- Hull of a small two-track robot. Datum: hull centre at axle height; x travel, y across, z up, mm.
- Gearmotors, 25 diameter, inside the walls at x 95 (+y side) and −95 (−y side). Boss 7 × 2.5; M3 threads 8.5 either side along x. Tied leads reach z −15.6.
- Wheel axles: M5 screws, 15 mm washers bearing at y ±76. Positions x 0 on both sides, −102.6 (+y), 102.6 (−y). The outer pair adjusts 2 inward, 4 outward.
- Deck underside z 16; M3 screws from above at x −57 and 75, y ±59.3. End lips, 124 wide, hang at x ±138.5 down to z 1.5.
- Ground z −38.5; keep 15 clear.
- Loads at y ±107: 53 N along x at an adjustable axle, 46 N upward at any wheel.
- Holds owner's battery and driver by M3 screws or straps; splashes must drain.
- 1,000 a year, no press tools.

One sheet has to join motors, axles and deck without press tools, so the pan is laser-cut from 1.52 mm 5052-H32 and folded. The 35.5 mm side walls leave 2.4 mm under the tied leads and 2 mm above the motors.

Top flanges 10 mm wide stiffen the walls and carry the deck. The deck screws sit 16.7 mm in from the wall's face, so four tabs widen the flange to 22 mm only there, and the opening stays wide for the motors. The sheet would hold only three turns of M3 thread, so the tabs have 4.2 mm holes for clinch nuts.

The adjustable axles get slots with 6 mm of travel. The end walls stop 1 mm below the deck's lips. The corners are cut away so that the folds do not meet, which leaves them open. Eight 3.4 mm floor slots take screws and straps, and two 7 mm holes drain the floor.

The model, in FreeCAD:

```python
"""Pan. The underside lies on z = 0; the side walls carry the motors and axles, and the end walls close the hull."""

import math
import FreeCAD as App
import Part
from FreeCAD import Vector

NEAR, FAR = -1, 1  # the sign of y on each side
PITCH = 10.4
LINKS = 59
TREAD_H = 3.6  # from the pins to the grouser's face
TEETH = 21  # on each sprocket
PITCH_R = PITCH / 2 / math.sin(math.pi / TEETH)
WHEELBASE = (LINKS - TEETH) / 2 * PITCH
AXLE_Z = PITCH_R + TREAD_H
SPROCKET_X = 95  # the motors sit at opposite corners: the far one at +x, the near one at -x
STATION_X = {"idler": SPROCKET_X - WHEELBASE, "road wheel": 0, "sprocket": SPROCKET_X}  # on the far side
DECK_W = 152
DECK_T, DECK_BEND_R = 1.52, 1.6  # the stock gauge nearest to 1.5 mm
DECK_END_W = 124
DECK_CORNER_R = 5
SLOT_W, SLOT_PITCH, SLOT_ROWS, SLOT_SHIFT, SLOT_SPAN = 3.4, 44, 4, 9, 123
BRIDGE_W = 4
SLOT_XS = [SLOT_SHIFT + (row - (SLOT_ROWS - 1) / 2) * SLOT_PITCH for row in range(SLOT_ROWS)]
DECK_SCREW_XS = SLOT_XS[0], SLOT_XS[-1]
DECK_SCREW_Y = (SLOT_SPAN - SLOT_W) / 2 - 0.5  # the screws pass through slots in the deck, just short of their ends, for the scatter of the pan's bends
PAN_L, PAN_T, PAN_BEND_R = 275, DECK_T, DECK_BEND_R
PAN_SETBACK = PAN_T + PAN_BEND_R
PAN_END_H, PAN_CORNER_R = 20, 2  # the end walls stop just under the deck's lips
PAN_NOTCH_Y, PAN_NOTCH_W = -42, 3
PAN_W, PAN_SIDE_L, PAN_SIDE_H = DECK_W, 228, 35.5  # walls flush with the deck's edges keep the wheels' overhang short
FLANGE_W, TAB_W, TAB_H = 10, 36, 12  # a tab of the flange reaches under each deck screw
PAN_Z = 19  # underside, above the ground
WALL_OUT = PAN_W / 2
AXLE_HOLE_D = 5.3
IDLER_SLACKEN, IDLER_TIGHTEN = 2, 4  # the idlers' slots take up more than one link of track
FLOOR_SLOTS = [(x - SLOT_SHIFT, side * BRIDGE_W / 2, side * SLOT_SPAN / 2) for x in SLOT_XS for side in (NEAR, FAR)]
DRAIN_D, DRAINS = 7, [(side * 80, side * 57) for side in (NEAR, FAR)]  # one beside each gearbox
M3_CLEAR = 3.4
CLINCH_HOLE_D = 4.2
BOSS_HOLE_D = 7.2
MOTOR_HOLES = 17


def outline(corners):
    """The face in the XY plane with the given corners, each (x, y, radius)."""
    points = [Vector(x, y, 0) for x, y, _ in corners]
    arcs = []
    for i, (_, _, radius) in enumerate(corners):
        p = points[i]
        if not radius:
            arcs.append((p, None, p))
            continue
        back = (points[i - 1] - p).normalize()
        ahead = (points[(i + 1) % len(points)] - p).normalize()
        half = back.getAngle(ahead) / 2
        setback = radius / math.tan(half)
        middle = p + (back + ahead).normalize() * (radius / math.sin(half) - radius)
        arcs.append((p + back * setback, middle, p + ahead * setback))
    edges = []
    for i, (start, middle, end) in enumerate(arcs):
        last = arcs[i - 1][2]
        if (start - last).Length > 1e-6:
            edges.append(Part.LineSegment(last, start).toShape())
        if middle is not None:
            edges.append(Part.Arc(start, middle, end).toShape())
    return Part.Face(Part.Wire(edges))


def slot(length, width, depth):
    """A slot along x, or a round hole if the length between its end centres is 0, from z = 0 up."""
    r, a = width / 2, length / 2
    if not length:
        return Part.makeCylinder(r, depth)
    wire = Part.Wire([
        Part.LineSegment(Vector(-a, -r, 0), Vector(a, -r, 0)).toShape(),
        Part.Arc(Vector(a, -r, 0), Vector(a + r, 0, 0), Vector(a, r, 0)).toShape(),
        Part.LineSegment(Vector(a, r, 0), Vector(-a, r, 0)).toShape(),
        Part.Arc(Vector(-a, r, 0), Vector(-a - r, 0, 0), Vector(-a, -r, 0)).toShape(),
    ])
    return Part.Face(wire).extrude(Vector(0, 0, depth))


def channel(width, height, thickness, radius):
    """The section of a sheet with both edges bent up, its underside on y = 0."""
    out = width / 2
    inside = out - thickness
    return outline([
        (-out, height, 0), (-out, 0, radius + thickness), (out, 0, radius + thickness), (out, height, 0),
        (inside, height, 0), (inside, thickness, radius), (-inside, thickness, radius), (-inside, height, 0),
    ])


def side_section():
    """The section of the floor and side walls, up to the end of the top flanges' bends."""
    root, inside, under = WALL_OUT - PAN_SETBACK, WALL_OUT - PAN_T, PAN_SIDE_H - PAN_T
    return outline([
        (root, PAN_SIDE_H, 0), (WALL_OUT, PAN_SIDE_H, PAN_SETBACK), (WALL_OUT, 0, PAN_SETBACK),
        (-WALL_OUT, 0, PAN_SETBACK), (-WALL_OUT, PAN_SIDE_H, PAN_SETBACK), (-root, PAN_SIDE_H, 0),
        (-root, under, 0), (-inside, under, PAN_BEND_R), (-inside, PAN_T, PAN_BEND_R),
        (inside, PAN_T, PAN_BEND_R), (inside, under, PAN_BEND_R), (root, under, 0),
    ])


def wall_cutouts(side):
    """(x, length between the end centres, width) of the holes and slots in one side wall, all at the axles' height."""
    far = [(STATION_X["idler"] + (IDLER_SLACKEN - IDLER_TIGHTEN) / 2, IDLER_SLACKEN + IDLER_TIGHTEN, AXLE_HOLE_D), (STATION_X["road wheel"], 0, AXLE_HOLE_D),
           (SPROCKET_X, 0, BOSS_HOLE_D), *((SPROCKET_X + way * MOTOR_HOLES / 2, 0, M3_CLEAR) for way in (-1, 1))]
    return [(side * x, length, width) for x, length, width in far]


def floor_openings():
    openings = []
    for x, y0, y1 in FLOOR_SLOTS:
        opening = slot(abs(y1 - y0) - SLOT_W, SLOT_W, 3 * PAN_T)
        opening.Placement = App.Placement(Vector(x, (y0 + y1) / 2, -PAN_T), App.Rotation(Vector(0, 0, 1), 90))
        openings.append(opening)
    for x, y in DRAINS:
        openings.append(Part.makeCylinder(DRAIN_D / 2, 3 * PAN_T, Vector(x, y, -PAN_T)))
    return openings


def top_flange(hole_d=CLINCH_HOLE_D):
    """The flat of a top flange, from the end of its bend at y = 0, with the holes of its clinch nuts."""
    edge = FLANGE_W - PAN_SETBACK
    corners = [(-PAN_SIDE_L / 2, 0, 0), (PAN_SIDE_L / 2, 0, 0), (PAN_SIDE_L / 2, edge, DECK_CORNER_R)]
    for x in reversed(DECK_SCREW_XS):
        tip = TAB_W / 2 - TAB_H  # the tab's sides slope at 45 degrees
        corners += [(x + TAB_W / 2, edge, DECK_CORNER_R), (x + tip, edge + TAB_H, DECK_CORNER_R),
                    (x - tip, edge + TAB_H, DECK_CORNER_R), (x - TAB_W / 2, edge, DECK_CORNER_R)]
    corners.append((-PAN_SIDE_L / 2, edge, DECK_CORNER_R))
    flange = outline(corners).extrude(Vector(0, 0, PAN_T))
    holes = [Part.makeCylinder(hole_d / 2, 3 * PAN_T, Vector(x, WALL_OUT - PAN_SETBACK - DECK_SCREW_Y, -PAN_T)) for x in DECK_SCREW_XS]
    return flange.cut(holes)


# floor and side walls
section = side_section()
section.Placement = App.Placement(Vector(-PAN_SIDE_L / 2, 0, 0), App.Rotation(Vector(1, 1, 1), 120))  # x to y, y to z
sides = section.extrude(Vector(PAN_SIDE_L, 0, 0))

# top flanges
flange = top_flange()
near_flange = flange.translated(Vector(0, PAN_SETBACK - WALL_OUT, PAN_SIDE_H - PAN_T))
far_flange = flange.mirror(Vector(0, 0, 0), Vector(0, 1, 0)).translated(Vector(0, WALL_OUT - PAN_SETBACK, PAN_SIDE_H - PAN_T))

# end walls
upright = App.Rotation(Vector(1, 0, 0), 90)
section = channel(PAN_L, PAN_END_H, PAN_T, PAN_BEND_R)
section.Placement = App.Placement(Vector(0, DECK_END_W / 2, 0), upright)
ends = section.extrude(Vector(0, -DECK_END_W, 0))

pan = sides.multiFuse([near_flange, far_flange, ends]).removeSplitter()

# upper corners of the end walls
pan = pan.makeFillet(PAN_CORNER_R, [
    e for e in pan.Edges
    if abs(e.CenterOfMass.z - PAN_END_H) < 0.01 and abs(abs(e.CenterOfMass.y) - DECK_END_W / 2) < 0.01])
# inner corners of the floor, where the end walls' strips leave the sides
pan = pan.makeFillet(DECK_CORNER_R, [
    e for e in pan.Edges
    if abs(abs(e.CenterOfMass.x) - PAN_SIDE_L / 2) + abs(abs(e.CenterOfMass.y) - DECK_END_W / 2) < 0.01])

cutters = floor_openings()
for x in (-PAN_L / 2, PAN_L / 2 - PAN_SETBACK):
    cutters.append(Part.makeBox(PAN_SETBACK, PAN_NOTCH_W, PAN_SETBACK, Vector(x, PAN_NOTCH_Y - PAN_NOTCH_W / 2, 0)))
for side in (NEAR, FAR):
    for x, length, width in wall_cutouts(side):
        cutter = slot(length, width, 4 * PAN_T)
        cutter.Placement = App.Placement(Vector(x, side * WALL_OUT + 2 * PAN_T, AXLE_Z - PAN_Z), upright)
        cutters.append(cutter)

result = pan.cut(cutters).removeSplitter()
Part.show(result)
```
